The work table of a benchtop dispensing robot carries up to 10 kg of work and fixtures while it runs back and forth; 300 a year are needed. It rests on two risers, each 10 mm wide and 100 mm long, centred 75 mm either side of the middle, with M5 threads 11 mm deep at ±30 mm along the travel. Customers' fixtures are held by M4 screws on a 40 mm grid and must lie flat on the top, where adhesive drips are wiped off by hand; the middle of the table travels from 119 to 419 mm behind the machine's front face, and the table shouldn't stand out in front of it.

Fixtures need a flat top with nothing standing proud. The table is 6061-T6 plate, faced on both sides to 8 mm and anodised so that it wipes clean.

It measures 200 mm along the travel, so its front edge stays 19 mm behind the machine's face at the forward end. Across, 240 mm holds six rows of M4 threads by five along, with 20 mm left to each edge. The threads go right through, so adhesive that runs in can be pushed out below.

The M5 heads sit in counterbores 5.2 mm deep, just under the surface, between the grid holes. That leaves 2.8 mm beneath each head. With 98 N in the middle of the 150 mm span, and only the 100 mm strip over the risers counted, the plate bends 0.023 mm. Corners have a 5 mm radius because hands pass them all day.

The part in CadQuery (millimetres):

```python
"""Table."""

import cadquery as cq

CLEAR = {3: 3.4, 4: 4.5, 5: 5.5, 6: 6.6}
COUNTERBORE = {3: (6.2, 3), 4: (7.6, 4.2), 5: (9.5, 5.2)}  # diameter, depth
RISER_V = 75
TABLE_W, TABLE_D, TABLE_T, TABLE_PITCH, TABLE_SCREW_U = 240, 200, 8, 40, 30

table = (
    cq.Workplane("XY")
    .box(TABLE_D, TABLE_W, TABLE_T, centered=(True, True, False))
    .edges("|Z")
    .fillet(5)
    .faces(">Z")
    .workplane(origin=(0, 0, TABLE_T))
    .rarray(TABLE_PITCH, TABLE_PITCH, 5, 6)
    .hole(4)
    .faces(">Z")
    .workplane(origin=(0, 0, TABLE_T))
    .rarray(2 * TABLE_SCREW_U, 2 * RISER_V, 2, 2)
    .cboreHole(CLEAR[5], *COUNTERBORE[5])
)

result = table
```
